Between the housing and the cap of a robot's joint runs a slanted gap, which this ring fills against dust and shows as a pale stripe; 120 a year are needed. The housing is 148 mm across, with a 140 bore at least 6 deep, and its rim lies in a plane that rises 24 degrees toward the arm's branch; the cap, 148 outside and 143 inside, has its rim 13 higher on the joint's axis, in a plane that rises 20.7 degrees the same way. The cap's screws press the ring down, and the inner 120 mm must stay free for leads and electronics.

The ring's two faces aren't parallel: it is 8 mm high beside the branch and 18 opposite. That is awkward to clamp and machine, and 120 a year don't pay for a mould. So it is printed in PA12 powder and painted.

It needs no screws, because it is trapped between housing and cap. A lower lip, 139.4 across, goes 4 mm into the housing's bore. An upper lip, 142.4 across, stands 2 mm up into the cap. Both have 0.3 of play all round, which takes up paint and the printer's tolerance.

The visible part is 6.5 thick and flush with its neighbours at 148. Inside it is 135, well clear of the leads.

CAD program (FreeCAD, mm):

```python
"""Large cap ring. The pale wedge between housing and cap, with a lip into each. The housing's seat for it is milled."""

import math
import FreeCAD as App
import Part
from FreeCAD import Vector

CAP_WALL, SLANT, RING_LIP = 2.5, 24, 4

# z runs along the joint's axis, from the seam at the output to the cap; the branch points along x.
d, long, z_cut, trim, bore = 148, 188, 138, (8, 18), 139
r, bore_r = d / 2, bore / 2
ring_seat = bore + 1


def tan(degrees):
    return math.tan(math.radians(degrees))


def slanted(x, lift=0.0, upper=False):
    """Height at x of the wedge's plane: the housing's rim, or the cap's."""
    rise = tan(SLANT) - upper * (trim[1] - trim[0]) / d
    return z_cut + lift + upper * sum(trim) / 2 + rise * x


def slanted_disc(radius, below, above):
    """A cylinder between two of the wedge's planes, each given as (lift, upper)."""
    reach = r + 10
    corners = [
        Vector(-reach, -reach, slanted(-reach, *below)),
        Vector(reach, -reach, slanted(reach, *below)),
        Vector(reach, -reach, slanted(reach, *above)),
        Vector(-reach, -reach, slanted(-reach, *above)),
    ]
    slab = Part.Face(Part.makePolygon(corners + corners[:1])).extrude(Vector(0, 2 * reach, 0))
    return Part.makeCylinder(radius, long + 20).common(slab)


inner, lip = bore_r - 2, r - CAP_WALL - 0.3

wedge = slanted_disc(r, (0, False), (0, True))
housing_lip = slanted_disc(ring_seat / 2 - 0.3, (-RING_LIP, False), (1, False))
cap_lip = slanted_disc(lip, (-1, True), (2, True))

ring = wedge.multiFuse([housing_lip, cap_lip])
ring = ring.cut(Part.makeCylinder(inner, long + 20)).removeSplitter()

result = ring
Part.show(result)
```
